This piece covers the control area of a hand-held laboratory pipette: it frames the display and surrounds four keys. It lies in the flat face of a moulded shell, in a recess 0.5 mm deep that follows its outline with 0.1 mm clearance. 20,000 are needed a year.

Heights run up the face from the centre of a large oval key, whose hole reaches 3.7 mm up and must stay clear.

- Two arrow keys, 6.4 mm wide at the base and 8.2 long, point up and down; their bases lie 3.4 mm apart about height 20.8.
- Two side keys, 14 mm long, bulge 4.3 mm outwards from straight edges 7.3 mm either side of the centre line, at the same height.
- Key corners are rounded 1.1 mm within these sizes. Keys move 0.25 mm, have 0.2 mm clearance all round in the shell's own holes, and must not rub on the foil.
- A clear pane, 30.1 x 17.2 mm, lies directly beneath, centred at height 41.1. The shell's sight opening under it is 27.5 x 14.6 mm.
- Room: 19 mm either side of the centre line, up to height 58.
- Wiped daily with 70% ethanol.

The piece only has to cover, frame and wipe clean, since the pane and shell beneath take any push. A flat foil is enough: 0.5 mm polycarbonate with adhesive on its back, punched on a matched metal die. A steel-rule die is true only to about 0.25 mm, too coarse for the recess and the keys; a matched one holds 0.05 mm.

The die decides the smallest web. With 0.4 mm clearance round each key, 2.6 mm of foil remains between the two arrows, which a punch can cut and a hand can lay without tearing.

That clearance keeps the keys from rubbing on the foil. A key can stray 0.2 mm in the shell's hole, and the foil's hole can lie 0.2 mm off: 0.1 mm from the recess and 0.05 mm each from the cut of outline and hole. That makes 0.4 mm, which the foil's key holes allow all round. Holes with only the shell's own 0.2 mm would be 0.2 mm too tight, and a shifted foil would rub.

The window hole equals the shell's sight opening, 27.5 x 14.6 mm. The foil therefore laps the pane by 1.3 mm all round, hides its edge and is bonded to it.

The outline is about 36 mm wide and 51 mm high. Its lower edge starts at height 6.2, clear of the oval key's hole. The corners are rounded, 2.8 mm at the top and 7 mm at the foot, so that wiping does not catch and lift them.

The part in FreeCAD (millimetres):

```python
"""Faceplate."""

import math

import FreeCAD as App
import Part
from FreeCAD import Vector

FOIL = 0.5
KEY_PLAY = 0.2  # of a key in the shell's hole
FOIL_SHIFT = 0.2  # of the foil's holes: 0.1 in the recess, 0.05 each from the cut of outline and hole
FACEPLATE = [(16.9, 56.2), (0, 57.4), (17.8, 32), (13.6, 6.2)]  # top corner, crest, side, lower corner
WINDOW_W, WINDOW_H, WINDOW_S = 27.5, 14.6, 41.1
ARROW_S = 20.8
ARROW_GAP = 3.4
SIDE_X = 7.3


def key_place(angle, distance):
    turn = App.Placement(Vector(0, ARROW_S, 0), App.Rotation(Vector(0, 0, 1), angle))
    return turn * App.Placement(Vector(0, distance, 0), App.Rotation())


KEY_PLACES = {"arrow": [key_place(a, ARROW_GAP / 2) for a in (0, 180)],
              "side": [key_place(a, SIDE_X) for a in (90, -90)]}


def flip(point):
    return Vector(-point.x, point.y, 0)


def crossing(a, radius_a, b, radius_b):
    """Where two circles cross, on the right of the way from centre a to centre b."""
    way = b - a
    length = way.Length
    way.normalize()
    along = (radius_a ** 2 - radius_b ** 2 + length ** 2) / (2 * length)
    across = math.sqrt(radius_a ** 2 - along ** 2)
    return a + way * along + Vector(way.y, -way.x, 0) * across


def foot_round(centre, radius, foot_y, r):
    """Centre of the round r between an arc and the straight foot, on the +x side."""
    y = foot_y + r
    return Vector(centre.x + math.sqrt((radius - r) ** 2 - (y - centre.y) ** 2), y, 0)


def short_arc(centre, start, end):
    middle = (start - centre) + (end - centre)
    middle.normalize()
    return Part.Arc(start, centre + middle * (start - centre).Length, end).toShape()


def rounded_face(rounds, sides, grow=0):
    """Face with corner rounds (centre, radius), counterclockwise.

    Each round is followed by a side: the centre of its arc, or None for the straight foot.
    """
    ends = []
    for i, centre in enumerate(sides):
        touch = []
        for point, radius in (rounds[i], rounds[(i + 1) % len(rounds)]):
            out = Vector(0, -1, 0) if centre is None else point - centre
            out.normalize()
            touch.append(point + out * (radius + grow))
        ends.append(touch)

    edges = []
    for i, centre in enumerate(sides):
        start, end = ends[i]
        if centre is None:
            edges.append(Part.LineSegment(start, end).toShape())
        else:
            edges.append(short_arc(centre, start, end))
        following = (i + 1) % len(rounds)
        edges.append(short_arc(rounds[following][0], end, ends[following][0]))
    return Part.Face(Part.Wire(edges))


def faceplate_outline():
    top, crest, side, foot = [Vector(x, s, 0) for x, s in FACEPLATE]
    crest_circle = Part.Circle(top, crest, flip(top))
    side_circle = Part.Circle(foot, side, top)
    middle = side_circle.Center
    upper = crossing(crest_circle.Center, crest_circle.Radius - 2.8, middle, side_circle.Radius - 2.8)
    lower = foot_round(middle, side_circle.Radius, foot.y, 7)
    return rounded_face([(lower, 7), (upper, 2.8), (flip(upper), 2.8), (flip(lower), 7)],
                        [middle, crest_circle.Center, flip(middle), None])


def key_outline(kind, grow=0):
    """An arrow pointing to +y or a side key bulging to +y, each standing on its straight edge."""
    r = 1.1
    if kind == "arrow":
        foot, tip = Vector(3.2, 0, 0), Vector(0, 8.2, 0)
        chord = tip - foot
        depth = math.sqrt(10 ** 2 - (chord.Length / 2) ** 2)
        inward = Vector(-chord.y, chord.x, 0)
        inward.normalize()
        centre = (foot + tip) * 0.5 + inward * depth
        lower = foot_round(centre, 10, 0, r)
        upper = crossing(flip(centre), 10 - r, centre, 10 - r)
        return rounded_face([(lower, r), (upper, r), (flip(lower), r)],
                            [centre, flip(centre), None], grow)
    bulge = Part.Circle(Vector(7, 0, 0), Vector(0, 4.3, 0), Vector(-7, 0, 0))
    lower = foot_round(bulge.Center, bulge.Radius, 0, r)
    return rounded_face([(lower, r), (flip(lower), r)], [bulge.Center, None], grow)


def key_holes():
    holes = []
    for kind, places in KEY_PLACES.items():
        key = key_outline(kind, KEY_PLAY + FOIL_SHIFT).extrude(Vector(0, 0, FOIL))
        holes += [key.transformed(place.toMatrix()) for place in places]
    return holes


def window_hole():
    box = Part.makeBox(WINDOW_W, WINDOW_H, FOIL, Vector(-WINDOW_W / 2, WINDOW_S - WINDOW_H / 2, 0))
    return box.makeFillet(1.2, [e for e in box.Edges if e.BoundBox.ZLength > FOIL / 2])


plate = faceplate_outline().extrude(Vector(0, 0, FOIL))
for hole in key_holes() + [window_hole()]:
    plate = plate.cut(hole)

result = plate
Part.show(result)
```
